The axle of a lamp's flex reel also houses its push switch and carries its lampholder. From the lamp's base rim, it turns in 12.95 mm collars at 12.7 and 90.3 mm; a holder with a 1/2 in × 26 female thread screws on from 92 to 98.5 mm; a crank hub, bored 12.75 mm from −4.2 to 10.6 mm, drives it with 2,275 N·mm through a 2.5 mm dog at −1.3 mm; and a 4.5 mm flex enters at 78 mm, beside two opposite 4 mm pegs that take its 60 N pull. Inside, a 9.85 mm plunger with a 2 mm cross pin, at −1 mm when at rest and reaching 6 mm from the axis, must move 4 mm inwards, turn 40° and be held at 3 mm, and a 9.85 mm contact block is pushed by a spring against a stop at 40 mm. The number is 10,000 a year.

One tube can be axle, switch housing and wire duct. Brass C360 turns and threads cleanly and runs well in greased steel collars. The outside is 12.7 mm throughout, so the thread is cut straight onto it and the collars have 0.25 mm of play.

The bore is 10 mm up to 40 mm height and 9.4 mm beyond. The step is the contact block's stop, and the smaller bore leaves about 1 mm of wall under the thread.

An L-slot 2.5 mm wide guides the cross pin. Its foot ends in a notch, so the spring holds the plunger at 3 mm until it is pressed and twisted back. The dog's hole lies 90° from the slot, where the wall is whole. The dog enters by 1.2 mm, so the middle of its bearing lies 5.75 mm from the axis, and 2,275 / 5.75 = 396 N over 2.5 × 1.2 mm is 132 MPa of bearing pressure.

The flex enters by a 6.5 mm hole, with the peg holes 90° to each side.

CAD program (CadQuery, mm):

```python
"""Spindle."""

from math import atan2, degrees, hypot, radians, sin

import cadquery as cq

HEAD_FLOOR = 89
TUBE_D, TUBE_BORE, SWITCH_BORE, TUBE_CHAMFER = 12.7, 9.4, 10, 0.3
THREAD_CHAMFER = 0.7
ENTRY_D, ENTRY_Z = 6.5, 78  # the flex's way in
WAVE_GAP = 3
PEG_D = 4
PEG_PLAY = 0.1
HUB_Z = 3.8
HUB_L = 8
SCREW_Z = -1.3
DOG_D = 2.5
DRILL_PLAY = 0.05  # of a pin in a drilled hole
STROKE, TWIST, DETENT, GATE_W = 4, 40, 0.5, 2.5
PIN_D = 2
PIN_Z = -1
BLOCK_Z = 40
HOLDER_THREAD = 6.5
HOLDER_Z = HEAD_FLOOR + WAVE_GAP
TUBE_ZS = (HUB_Z - HUB_L, HOLDER_Z + HOLDER_THREAD)
GATE_Y, GATE_SLACK = (TUBE_D + SWITCH_BORE) / 4 * sin(radians(TWIST / 2)), (GATE_W - PIN_D) / 2
GATE = [(-GATE_Y, PIN_Z + GATE_SLACK), (-GATE_Y, PIN_Z + STROKE - GATE_SLACK), (GATE_Y, PIN_Z + STROKE - GATE_SLACK), (GATE_Y, PIN_Z + STROKE - GATE_SLACK - DETENT)]


def gate():
    """The L-slot for the stop pin, with a notch in which the return spring holds the switch on."""
    sketch = cq.Sketch()
    for (y0, z0), (y1, z1) in zip(GATE, GATE[1:]):
        dy, dz = y1 - y0, z1 - z0
        sketch = (
            sketch.push([((y0 + y1) / 2, (z0 + z1) / 2)])
            .slot(hypot(dy, dz), GATE_W, degrees(atan2(dz, dy)))
            .reset()
        )
    return sketch.clean()


start, end = TUBE_ZS
base = cq.Workplane("XY", origin=(0, 0, start))
spindle = (
    base.circle(TUBE_D / 2).extrude(end - start)
    .faces("<Z").edges().chamfer(TUBE_CHAMFER)
    .faces(">Z").edges().chamfer(THREAD_CHAMFER)
    .cut(base.circle(TUBE_BORE / 2).extrude(end - start, combine=False))
    .cut(base.circle(SWITCH_BORE / 2).extrude(BLOCK_Z - start, combine=False))
)

# takes the set screw's dog
spindle = spindle.cut(
    cq.Workplane("XZ", origin=(0, 0, SCREW_Z)).circle((DOG_D + DRILL_PLAY) / 2).extrude(-TUBE_D)
)

# takes the cord grip's pegs
spindle = spindle.cut(
    cq.Workplane("XZ", origin=(0, 0, ENTRY_Z)).circle((PEG_D + PEG_PLAY) / 2).extrude(TUBE_D, both=True)
)

spindle = spindle.cut(cq.Workplane("YZ").placeSketch(gate()).extrude(TUBE_D))
spindle = spindle.cut(
    cq.Workplane("YZ", origin=(0, 0, ENTRY_Z)).circle(ENTRY_D / 2).extrude(TUBE_D)
)

result = spindle
```
